Cell for a zoom lens's middle glass, carrying iris and focus drive; 30,000 a year. It slides in a 47.8 bore. Origin: optical axis at camera flange, z forward, angles from x, mm.

- Lenses: 13/14/15/16 across, rear seats z 19.55/24.19/25.32/32.05.
- Followers: radius 23, z 27.5, 45/165/285°; M1.4 screws reach radius 19.1.
- Iris: rear face z 33.3, bore 18.6; M1.4 screws, radius 19.6, 105/225/345°.
- Rod plate: front face z 11.8; M1.4 screws, radius 16, 60/180/300°.
- Focus rods: 1.5 thick, y ±12, ending z 30.3; a 4.25 spring round the +y rod seats at z 28.
- Focus motor: 3 mm pilot at (−6.5, 12), face z 27.5.
- Bias springs: 0.86 N each, radius 20.5, 135/315°, seats z 29.8, on 1.5 rods from z 26.8.
- Flex: 6.5 wide, passes at x 13.5; keep its loop, centred on 15°, outside radius 17 up to z 40.

Everything here must stay aligned with the glass, so one PBT-GF30 moulding carries it all. A 1.5 mm plate, z 26 to 27.5, crosses a stepped hub whose lens seats open to the front. The hub's front end, 9.2 mm in radius, centres the iris.

Three posts reach forward to the iris and three back to the rod plate. The rear posts are 14.2 mm long, so they are cored from the front to keep their walls even.

The follower bosses are 3.2 mm wide, with pilot holes 6.2 mm deep, 2.3 mm past the screw tips. Only about 0.9 mm of plastic remains above and below each hole. These holes are drilled in a jig, since they lie across the mould's opening.

Bosses hold the focus rods, one with a 4.6 mm cup for its spring, and two more seat the bias springs. A slot passes the flex, and an upright 7.5 mm wide, standing to z 40, keeps its loop away from the light.

The model, in CadQuery:

```python
"""Master cell."""

from math import copysign, cos, radians, sin, sqrt, tan
import cadquery as cq

PILOT = 1.2
THIRDS = (0, 120, 240)
DRAFT = 1  # degrees, on moulded seats, posts and screw holes
FLEX_X = 13.5
FLEX_WINDOW = (7, 2.4)
CAMS = {"master": (45, 27.5, 26)}  # follower's angle, z at the wide end, stroke
SEAT_R = 23
BIAS_R = 20.5
BIAS_ANGLES = (135, 315)
BIAS_Z = 29.8
BIAS_ROD_Z = 26.8
GLASS = {
    "Master front asphere": (16, 35, (2.9,), (18.3, -50.5), ((1.592, 67.0),), 15),
    "Master front doublet": (15, 31.95, (3.3, 1.7), (40.9, -15.7, 14.8), ((1.755, 27.5), (1.911, 35.3)), 13.5),
    "Master rear asphere": (14, 26.8, (4.6,), (11.6, -11.4), ((1.497, 81.6),), 13),
    "Master rear doublet": (13, 22.05, (0.7, 2.8), (-62.0, 19.8, -19.1), ((1.911, 35.3), (1.658, 50.9)), 12.2),
}
ASPHERES = {  # moulded glass: the terms in r^4, r^6 and r^8 that add to the sphere's sag, for the front and the rear face
    "Master front asphere": ((6.77e-5, -1.03e-7, 6.94e-9), (1.36e-4, 3.65e-7, 1.14e-8)),
    "Master rear asphere": ((-1.74e-4, -3.98e-7, 4.84e-9), (5.06e-5, -5.22e-7, -8.1e-10)),
}
MASTER_R = 22.8
PILOT_DEPTH = 6.2
MASTER_Z = 26
MASTER_T = 1.5
ROD_Y = 12
ROD_D = 1.5
ROD_Z = 10.3
ROD_LENGTH = 20
LEAD_AT = (-6.5, 12)
PLATE_Z = 11
PLATE_T = 0.8
PLATE_SCREW_R = 16
PLATE_SCREW_ANGLES = [60 + a for a in THIRDS]
CUP_D = 4.6
CUP_Z = 28
FLEX_ANGLE = 15
FLEX_GUIDE_R = 18.3
FLEX_GUIDE = (1.5, 7.5)
FLEX_GUIDE_TOP = 40
IRIS_Z = 33.3
IRIS_RING_Z = 34.3
IRIS_SCREW_R = 19.6
IRIS_SCREW_ANGLES = [105 + a for a in THIRDS]


def polar(r, angle, *z):
    return (r * cos(radians(angle)), r * sin(radians(angle)), *z)


def radial(angle, z, r=0):
    """A plane that faces away from the axis; its y runs along the axis."""
    return cq.Plane(origin=polar(r, angle, z), xDir=polar(1, angle + 90, 0), normal=polar(1, angle, 0))


def face(name, side, r):
    """The point at r on a glass's front (0) or rear (-1) face."""
    _, vertex, thicknesses, radii, _, _ = GLASS[name]
    terms = ASPHERES[name][side] if name in ASPHERES else ()
    sag = radii[side] - copysign(sqrt(radii[side] ** 2 - r**2), radii[side]) + sum(a * r ** (4 + 2 * k) for k, a in enumerate(terms))
    return r, vertex + side * sum(thicknesses) - sag


def land(name):
    """The z of the flat on which a glass lies."""
    return face(name, -1, GLASS[name][5] / 2)[1]


def seats(top, lip=1):
    """A cell's bore from front to rear: a step for each glass, with room to centre it and for adhesive, and a lip behind."""
    names = list(reversed(GLASS))
    points = [(GLASS[names[0]][5] / 2, land(names[0]) - lip), (GLASS[names[0]][5] / 2, land(names[0]))]
    for name, end in zip(names, [*map(land, names[1:]), top]):
        r = GLASS[name][0] / 2 + 0.06
        points += [(r, land(name)), (r + (end - land(name)) * tan(radians(DRAFT)), end)]
    return points[::-1]


def pilot(d, depth):
    """The radii, at its mouth and at its end, of a cored hole for a thread-forming screw."""
    draft = depth * tan(radians(DRAFT)) / 2
    return d / 2 + draft, d / 2 - draft


def cones(points, z, r1, r2, height):
    """Upright cones that stand on z, r1 below and r2 above."""
    cone = cq.Solid.makeCone(r1, r2, height)
    return cq.Workplane(origin=(0, 0, z)).pushPoints(points).eachpoint(lambda loc: cone.moved(loc), True)


def cylinders(points, z, r, height):
    """Upright cylinders that stand on z."""
    return cq.Workplane(origin=(0, 0, z)).pushPoints(points).circle(r).extrude(height)


drilled = True

bore, (angle, z, _), top = seats(IRIS_RING_Z - 0.2), CAMS["master"], MASTER_Z + MASTER_T
cell = (
    cq.Workplane("XZ")
    .polyline([(7.7, bore[-1][1]), (8.7, MASTER_Z), (MASTER_R, MASTER_Z), (MASTER_R, top), (9.3, top), (9.2, bore[0][1]), *bore])
    .close()
    .revolve(360, (0, 0), (0, 1))
)

# bosses for the followers
boss = PILOT_DEPTH + 1.2
cell = cell.union(
    cq.Workplane(origin=(0, 0, MASTER_Z))
    .polarArray(SEAT_R - boss, angle, 360, len(THIRDS))
    .box(boss, 3.2, 3, centered=(False, True, False), combine=False)
)
if drilled:
    for a in THIRDS:
        cell = cell.cut(cq.Workplane(radial(angle + a, z, SEAT_R)).circle(PILOT / 2).extrude(-PILOT_DEPTH))

# posts for the iris
iris_screws = [polar(IRIS_SCREW_R, a) for a in IRIS_SCREW_ANGLES]
mouth, end = pilot(PILOT, IRIS_Z - top)
cell = cell.union(cones(iris_screws, top, 1.8, 1.7, IRIS_Z - top))
cell = cell.cut(cones(iris_screws, top, end, mouth, IRIS_Z - top))

# cored posts for the rod plate
plate_screws = [polar(PLATE_SCREW_R, a) for a in PLATE_SCREW_ANGLES]
post_z = PLATE_Z + PLATE_T
mouth, end = pilot(PILOT, 4)
cell = cell.union(cones(plate_screws, post_z, 1.8, 2.1, MASTER_Z - post_z))
cell = cell.cut(cones(plate_screws, post_z, mouth, end, 4))
cell = cell.cut(cones(plate_screws, post_z + 4, 0.8, 1, top - post_z - 4))

rods = [(0, ROD_Y), (0, -ROD_Y)]
rod_end = ROD_Z + ROD_LENGTH
cell = cell.union(cylinders(rods, MASTER_Z, 1.8, rod_end - MASTER_Z))

# a cup for the focus cell's sleeve and spring
cell = cell.union(cylinders([(0, ROD_Y)], MASTER_Z, CUP_D / 2 + 0.9, CUP_Z + 1 - MASTER_Z))
cell = cell.cut(cylinders([(0, ROD_Y)], MASTER_Z, CUP_D / 2, CUP_Z - MASTER_Z))
cell = cell.cut(cylinders(rods, MASTER_Z, ROD_D / 2 + 0.02, rod_end - MASTER_Z))

# seats of the bias springs and their rods
bias = [polar(BIAS_R, a) for a in BIAS_ANGLES]
cell = cell.union(cylinders(bias, top, 1.8, BIAS_Z - top))
cell = cell.cut(cylinders(bias, BIAS_ROD_Z, ROD_D / 2 + 0.02, BIAS_Z - BIAS_ROD_Z))

# the guide keeps the flex's loop off the iris and out of the light
cell = cell.union(
    cq.Workplane(origin=(0, 0, top))
    .transformed(rotate=(0, 0, FLEX_ANGLE))
    .center(FLEX_GUIDE_R, 0)
    .rect(*FLEX_GUIDE)
    .extrude(FLEX_GUIDE_TOP - top, taper=DRAFT)
)

cell = cell.cut(cylinders([LEAD_AT], MASTER_Z, 1.525, MASTER_T))
cell = cell.cut(cq.Workplane(origin=(FLEX_X, 0, MASTER_Z)).slot2D(*FLEX_WINDOW, 90).extrude(MASTER_T))

result = cell
```
